- Moving plate of a four-screw lift in a robot's base. It rises 27 mm with a cabin of up to 785 N.
- Datum: the base's centre; x sideways, y rearward, mm.
- At (±160, −155) and (±147, 175): below, a bronze nut with a 38 mm flange and a 16 mm spigot that reaches up. Above, a hollow post with a 40 mm flange. Three M3 on a 32 mm circle join them, one of them straight inward along x.
- At the centre: a hollow cable mast, same flange and circle, with one screw toward +x.
- Fixed 10 mm guide posts at (±148, −108) and (±141, 128), with bushes of 12 mm outside, take all side forces. Their 18 mm shoulders under the plate and 15 mm washers over the bushes are the end stops, against which the drive can push with 1,400 N.
- A small sensor flag sits at (−115, −21), on two M3 10 apart.
- Keep open: |x| under 95 ahead of y −45 and behind y 40, for electronics, and x −130 to −100 from y −67 to −31, for a switch bracket, its sensors and the flag's blade, which hangs down ahead of the plate.
- One a robot, 1,000 a year.

Between the end stops, the cabin's load never has to cross this plate. Each post's flange stands right over its nut's flange, so 196 N a corner passes straight through. There the plate only keeps four nuts in step and carries the mast, and 4 mm of 5052 does that.

A hard run onto a stop is more than these 4 mm bear. The drive's 1,400 N is 350 N a nut, 48.5 mm from its guide post. Without help from the nut's thread that puts 17 N·m on the 33 mm of plate left beside a bush: 190 MPa, about the yield of 5052-H32. At the lower stop a cabin's 196 N a corner comes on top: 546 N, 26.5 N·m and 300 MPa, half as much again as the yield, and the plate stays bent. So the controller must halt the lift by the motor's encoder too, in case a switch fails.

The space to keep open gives an H: two side rails that join front and rear corners, and one crossbar, 49 mm wide, under the mast and the flag. Beside the switch bracket the rails' inner edge steps out to 143 mm, which leaves 13 mm.

The outline and most holes are laser cut. The four bush seats are drilled and reamed to 12 mm instead, as a laser's edge is too rough and tapered for a press fit. The bushes carry the side forces, so the 16.3 mm holes round the nuts' spigots can stay loose. Mast and flag screw into pressed-in M3 nuts.

The part in OpenSCAD (millimetres):

```openscad
// Lift plate, drawn lowered; z counts from the floor.

$fn = 96;

function pair(x, y) = [[x, y], [-x, y]];
function shifted(spots, by) = [for (p = spots) p + by];
function polar(r, angle) = r * [cos(angle), sin(angle)];
function bolt_circle(d, count) = [for (k = [0 : count - 1]) polar(d / 2, 360 * k / count)];

CLEAR_3 = 3.4;
CLINCH_3 = 4.2;  // hole
ROCKER_X = 115;
POSTS = concat(pair(160, -155), pair(147, 175));  // front and rear differ, so a cabin goes on one way round only
POST_HOLE_D = 16.3;
FLANGE_PCD = 32;
LIFT_Z = 187;
LIFT_T = 4;
STOP_POSTS = concat(pair(148, -108), pair(141, 128));
LIFT_BUSH_D = 12;
SWITCH_X = -ROCKER_X;
FLAG_SCREWS = shifted(pair(5, -21), [SWITCH_X, 0]);
CENTRE = [[0, 0]];

function unit(v) = v / norm(v);

// The arc of radius r that rounds corner p between its neighbours.
function corner_arc(before, p, after, r) =
    let (
        a = unit(before - p),
        b = unit(after - p),
        half = acos(a * b) / 2,
        centre = p + unit(a + b) * r / sin(half),
        start = p + a * r / tan(half) - centre,
        first = atan2(start.y, start.x),
        sweep = sign(cross(b, a)) * (180 - 2 * half),
        steps = ceil(abs(sweep) * $fn / 360)
    )
    [for (i = [0 : steps]) centre + polar(r, first + sweep * i / steps)];

// An outline through corners [u, v, radius].
module outline(corners) {
    n = len(corners);
    points = [for (c = corners) [c[0], c[1]]];
    polygon([
        for (k = [0 : n - 1])
            each corner_arc(points[(k + n - 1) % n], points[k], points[(k + 1) % n], corners[k][2])
    ]);
}

// The outline through these corners and their mirror images.
module symmetric(corners) {
    outline(concat(
        corners,
        [for (k = [len(corners) - 1 : -1 : 0]) [-corners[k][0], corners[k][1], corners[k][2]]]
    ));
}

module circles(d, spots = CENTRE) {
    for (p = spots) translate(p) circle(d = d);
}

MAST_SCREWS = bolt_circle(FLANGE_PCD, 3);
POST_SCREWS = [
    for (post = POSTS, p = MAST_SCREWS)
        post + (post.x < 0 ? p : -p)  // x points inward
];

module plate() {
    front = POSTS[0];
    rear = POSTS[2];
    translate([0, 0, LIFT_Z])
        linear_extrude(LIFT_T)
            difference() {
                symmetric([
                    [143, -28, 6],
                    [143, -80, 10],
                    [132, -94, 10],
                    [front.x - 21, front.y - 21, 19],
                    [front.x + 21, front.y - 21, 19],
                    [rear.x + 21, rear.y + 21, 19],
                    [rear.x - 22, rear.y + 21, 19],
                    [rear.x - 22, 110, 10],
                    [131, 80, 10],
                    [131, 21, 10]
                ]);
                circles(POST_HOLE_D, concat(POSTS, CENTRE));
                circles(LIFT_BUSH_D, STOP_POSTS);
                circles(CLEAR_3, POST_SCREWS);
                circles(CLINCH_3, concat(MAST_SCREWS, FLAG_SCREWS));
            }
}

plate();
```
